A ukulele's fingerboard has 20 fret slots, 0.6 mm wide, that are open at both long edges. The part wanted here covers those edges and the end over the body, and the player's hand rubs along it all day. From the nut's front face, the board is 32 mm wide at zero, 41.5 mm at 213.1 mm, and ends at 269 mm with R1 corners; it is 4.5 mm thick. The fret crowns will run out over this part. Marker dots, 1.5 mm in diameter and 3 mm long, go through the bass edge into the board at half height, at 51.5, 87.8, 120.2, 162.2, 183.4 and 189.4 mm. Width over both edges must stay under 37 mm at the nut. The neck is shaped to follow the outside. Yearly need: 2,000.

I wrap the board in one run of black ABS strip, 1.5 mm thick. It hides the slot ends, and sweat doesn't harm it. The width at the nut becomes 35 mm, inside the limit. Half of each 3 mm marker sits in the strip and half in the board, so the dots have a hold in both.

The strip is as high as the board, so the fret crowns can rest on its top. At the end over the body the outer corners are rounded to R2.5. The upper outer edge is broken by 0.3 mm along both sides and round that end, for the hand. At the nut it stays square.

After forming, the strip is routed to shape and the six dot holes are drilled in a jig.

The model, in FreeCAD:

```python
"""Fingerboard binding.

Y = 0 is where the neck meets the body, 213.1 mm from the nut's front face; Y runs toward the nut.
Z = 0 is the underside, and the bass edge is at -X.
"""

import math
import FreeCAD as App
import Part
from FreeCAD import Vector

SCALE = 384.2
BODY_FRET = 14
NUT_W, JOIN_W, BOARD_T, BOARD_L, BOARD_R = 35, 44.5, 4.5, 270.5, 2.5  # over its binding
BOARD_BINDING_T = 1.5
EDGE_DOT_D = 1.5
EDGE_DOT_L = 3
DOT_FRETS = (3, 5, 7, 10)
OCTAVE = 12
EDGE_DOT_PAIR = 6
EDGE = 0.3  # broken edges


def sin(a):
    return math.sin(math.radians(a))


def cos(a):
    return math.cos(math.radians(a))


def tan(a):
    return math.tan(math.radians(a))


def fret_y(n):
    return NUT_Y - SCALE * (1 - 2 ** (-n / 12))


def half_width(y):
    return NUT_W / 2 + (NUT_Y - y) * tan(BOARD_TAPER)


NUT_Y = SCALE * (1 - 2 ** (-BODY_FRET / 12))
BOARD_TAPER = math.degrees(math.atan((JOIN_W - NUT_W) / 2 / NUT_Y))
BETWEEN = {n: (fret_y(n - 1) + fret_y(n)) / 2 for n in (*DOT_FRETS, OCTAVE)}
EDGE_DOTS = [Vector(-half_width(y), y, BOARD_T / 2)
             for y in [BETWEEN[n] for n in DOT_FRETS] + [BETWEEN[OCTAVE] + s * EDGE_DOT_PAIR / 2 for s in (-1, 1)]]
EDGE_DOT_DIR = Vector(cos(BOARD_TAPER), -sin(BOARD_TAPER), 0)  # square to the bass edge, inward


def board(inset):
    """The bound fingerboard's block, so far inside its edges and its lower end."""
    end = NUT_Y - BOARD_L + inset
    points = [Vector(s * (half_width(y) - inset), y, 0) for s, y in ((1, end), (1, NUT_Y), (-1, NUT_Y), (-1, end))]
    outline = Part.makePolygon(points + points[:1])
    block = Part.Face(outline).extrude(Vector(0, 0, BOARD_T))
    # the upright edges at the lower end
    corners = [e for e in block.Edges
               if abs(e.CenterOfMass.z - BOARD_T / 2) < 1e-6 and e.CenterOfMass.y < end + 1e-6]
    return block.makeFillet(BOARD_R - inset, corners)


# closes the ends of the slots, and carries the edge dots
run = board(0)
# all round the top but at the nut
rim = [e for e in run.Edges
       if e.CenterOfMass.z > BOARD_T - 1e-6 and e.CenterOfMass.y < NUT_Y - 1e-6]
run = run.makeChamfer(EDGE, rim)
run = run.cut(board(BOARD_BINDING_T))
for dot in EDGE_DOTS:
    run = run.cut(Part.makeCylinder(EDGE_DOT_D / 2, 2 * EDGE_DOT_L, dot - EDGE_DOT_DIR * EDGE_DOT_L, EDGE_DOT_DIR))

result = run
Part.show(result)
```
